Please design the foot of our small gripper. It closes the housing and is also the face by which some customers mount the whole thing, about 1 kg, with up to 210 N pressing along the axis.

Take the centre of the outer face as datum. The housing offers a recess 52 x 39 mm, 5 mm deep, with 4.5 mm corner radii. Its floor has M3 threads on 44 x 28 mm, 7.5 mm deep. Nothing may stand out of the foot.

The customer's adapter brings M4 screws on 24 x 24 mm, a 6 mm spigot in the middle that enters 3 mm, and one 3 mm pin that clocks it, at either x = 12 or x = -12. The adapter's position has to carry over to the housing. Loose wires lie about 0.9 mm above the recess floor. Quantity: 500 a year.

The part has to locate as well as close, so I mill it from 6061-T6 flat bar and clear anodise it. The outline is 0.03 mm smaller than the recess all round, and this close fit, not the screws, sets its position.

At 5 mm thick it lies flush at both faces and gives the M4 screws about seven turns of thread. Cap screws go up into the housing from 3.2 mm deep counterbores, so their 3 mm heads stay below the face, with 1.8 mm of metal under them.

The spigot's hole is 3.2 mm deep and stops short of the inside. The pin holes and M4 threads go right through, which is simpler to machine but leaves openings that must be covered from within. After anodising, a PET film of 34 x 34 mm, 0.3 mm thick and with 4 mm corner radii, is therefore glued over them on the inside. It fits into the housing's opening and stays about 0.6 mm clear of the wires. The film doesn't stop a screw: one that enters 6 mm already reaches the wires. The mounting drawing therefore carries the note "M4 screws and 3 mm pin: enter 5 mm at most", which keeps them from standing out on the inside. All outer edges have a 0.3 mm chamfer, which helps the cover into its recess.

CAD program (build123d, mm):

```python
"""Bottom cover."""

from build123d import *

CLEARANCE = {2.5: 2.9, 3: 3.4}
SCREW = 3
CBORE_D = 6
CBORE_DEPTH = 3.2
DOWEL_D = 3
EDGE = 0.3
TIE_HOLES = (44, 28)  # screws into the housing
LOCATING_DEPTH = 3.2
BOTTOM_W, BOTTOM_D, BOTTOM_T, BOTTOM_R, BOTTOM_PLAY = 52, 39, 5, 4.5, 0.03  # the milled recess centres and clocks the cover
FOOT_THREAD, FOOT_HOLES, FOOT_PILOT_D, FOOT_DOWEL_R = 4, 24, 6, 12  # end mounting face


def corners(w, d):
    return [(-w / 2, -d / 2), (w / 2, -d / 2), (w / 2, d / 2), (-w / 2, d / 2)]


TIE_SCREWS = corners(*TIE_HOLES)
FOOT_DOWELS = [(-FOOT_DOWEL_R, 0), (FOOT_DOWEL_R, 0)]


class Bore(BasePartObject):
    """A round hole into the face, along the wall's (diameter, depth) points."""

    def __init__(self, *wall):
        points = [(d / 2, 0, -depth) for d, depth in wall]
        axis = [(0, 0, points[-1][2])] * (points[-1][0] > 0) + [(0, 0, 0)]
        super().__init__(Solid.revolve(Face(Wire.make_polygon(points + axis)), 360, Axis.Z), mode=Mode.SUBTRACT)


def seat(d, depth, lead=EDGE):
    """A flat-bottomed or through bore with its lead-in."""
    Bore((d + 2 * lead, 0), (d, lead), (d, depth))


def counterbored_hole(size, length, d=CBORE_D, depth=CBORE_DEPTH):
    Bore((d, 0), (d, depth), (CLEARANCE[size], depth), (CLEARANCE[size], length))


def underside(z):
    return Plane((0, 0, z), x_dir=(1, 0, 0), z_dir=(0, 0, -1))


def holes_in(plane, points):
    """Places on a level face, given by their x and y."""
    return Locations(*[Plane((x, y, plane.origin.Z), x_dir=plane.x_dir, z_dir=plane.z_dir) for x, y in points])


def bottom_outline(less=0):
    with BuildSketch() as outline:
        RectangleRounded(BOTTOM_W - 2 * less, BOTTOM_D - 2 * less, BOTTOM_R - less)
    return outline.sketch


with BuildPart() as cover:
    extrude(bottom_outline(BOTTOM_PLAY), BOTTOM_T)
    chamfer(cover.edges().group_by(Axis.Z)[-1] + cover.edges().group_by(Axis.Z)[0], EDGE)
    with holes_in(underside(0), TIE_SCREWS):
        counterbored_hole(SCREW, BOTTOM_T)
    # A glued film closes the M4 threads and pin holes inside; the customer's screws and pin enter 5 mm at most
    with GridLocations(FOOT_HOLES, FOOT_HOLES, 2, 2):
        Hole(FOOT_THREAD / 2)
    with Locations(underside(0)):
        seat(FOOT_PILOT_D, LOCATING_DEPTH)
    with holes_in(underside(0), FOOT_DOWELS):  # for the adapter's clocking pin
        seat(DOWEL_D, BOTTOM_T)

result = cover.part
```
